The owner of this toy car must be able to pull its wheels off by hand, at about 25 N, to clear cat hair. This piece joins wheel and shaft.

Along the axis, measured from the car's middle: the steel shaft has a knurled end 2 mm across from 17.8 to 23.2, with a shoulder at 17.8. A fixed collar of 6.1 bore surrounds it up to 21. The wheel's hub starts at 21.3 and has a hexagon bore, 4.06 across flats at its mouth and narrowing by 0.6 degrees a side, up to 29.4. Beyond that a room 6.2 across is free up to 32.1.

The shaft drives with 4 mN·m, and a paw may press on the tread, at 24.3 and 18.75 off the axis, with 20 N, downward or sideways. We need 400,000 a year, two for each car.

The piece must grip a knurl, slide in the hub and spring at every wheel change, which suits acetal.

A round foot of 5.6 turns inside the collar with 0.25 to spare and gives the hub its shoulder at 21.3. Its bore of 1.94 presses onto the knurl. The shaft ends only 1.1 short of the tread's load line, so steel takes most of a downward press; a sideways one bends the hexagon and must be tested.

Outside the foot a hexagon of 4 across flats drives the wheel over 8.1 mm. A slot 1.8 wide starts 0.9 beyond the shaft's end and leaves two prongs about 1.1 thick. Each has a barb that catches about 0.4 behind the hub. Its ramp of some 55 degrees lets go at an estimated 25 N, still to be tested; the slot gives each prong 0.9 to move. The mould parts along the axis, so that slot and barbs draw, and a slide forms the bore.

CAD program (FreeCAD, mm):

```python
"""Wheel stub. Two prongs hold the wheel. It comes off by hand so that hair can be cleared: their ramps of 55 degrees let go at about 25 N."""

import math

import FreeCAD as App
import Part
from FreeCAD import Vector

DRAFT = 0.6
BRIM_IN = 21.3
COLUMN_END = 29.4
DISC_IN = 32.1
STUB_D = 5.6
STUB_AF = 4
STUB_IN = 17.8
STUB_SLOT = 1.8
BARB = 0.35
SHAFT_D = 2
SHAFT_TO = 23.2
PRESS = 0.06


def rod(x, y, z0, z1, d):
    return Part.makeCylinder(d / 2, abs(z1 - z0), Vector(x, y, min(z0, z1)))


def hexagon(across, z):
    r = across / 2 / math.cos(math.radians(30))
    angles = [math.radians(30 + 60 * i) for i in range(6)]
    return [Vector(r * math.cos(a), r * math.sin(a), z) for a in angles]


def polygon_face(points):
    return Part.Face(Part.makePolygon(points + points[:1]))


def shaft_seat(mouth, end, d=SHAFT_D - PRESS):
    """A bore on the axis with its lead-in."""
    lead = Part.makeCone(d / 2 + 0.25, d / 2, 0.3, Vector(0, 0, mouth))
    return rod(0, 0, mouth, end, d).fuse(lead)


flank, tip = STUB_AF / 2 - 0.1, DISC_IN - 0.5
stub = rod(0, 0, STUB_IN, BRIM_IN, STUB_D)

# Drafted hexagonal column
low = hexagon(STUB_AF, BRIM_IN)
high = hexagon(STUB_AF - 2 * (tip - BRIM_IN) * math.tan(math.radians(DRAFT)), tip)
faces = [polygon_face(low[::-1]), polygon_face(high)]
for i in range(6):
    j = (i + 1) % 6
    faces.append(polygon_face([low[i], low[j], high[j], high[i]]))
column = Part.makeSolid(Part.makeShell(faces))

# Barbs on both flanks
barb = [(flank, COLUMN_END), (flank + BARB + 0.1, COLUMN_END + 0.3), (flank + BARB + 0.1, COLUMN_END + 0.7), (flank - 0.1, tip - 0.4)]
outline = barb + [(-x, z) for x, z in barb[::-1]]
barbs = polygon_face([Vector(x, -1, z) for x, z in outline]).extrude(Vector(0, 2, 0))

stub = stub.multiFuse([column, barbs]).removeSplitter()
stub = stub.makeChamfer(0.3, [e for e in stub.Edges if e.CenterOfMass.z > tip - 0.01])

# Slot between the prongs, round at its foot and open at the tip
r = STUB_SLOT / 2
foot, top = SHAFT_TO + 0.9, SHAFT_TO + 0.9 + 10
a, b = Vector(-r, -3, foot + r), Vector(r, -3, foot + r)
c, d = Vector(r, -3, top), Vector(-r, -3, top)
slot = Part.Wire([
    Part.Arc(a, Vector(0, -3, foot), b).toShape(),
    Part.LineSegment(b, c).toShape(),
    Part.LineSegment(c, d).toShape(),
    Part.LineSegment(d, a).toShape(),
])
stub = stub.cut(Part.Face(slot).extrude(Vector(0, 6, 0)))
stub = stub.cut(shaft_seat(STUB_IN, SHAFT_TO + 0.2))

result = stub.removeSplitter()
Part.show(result)
```
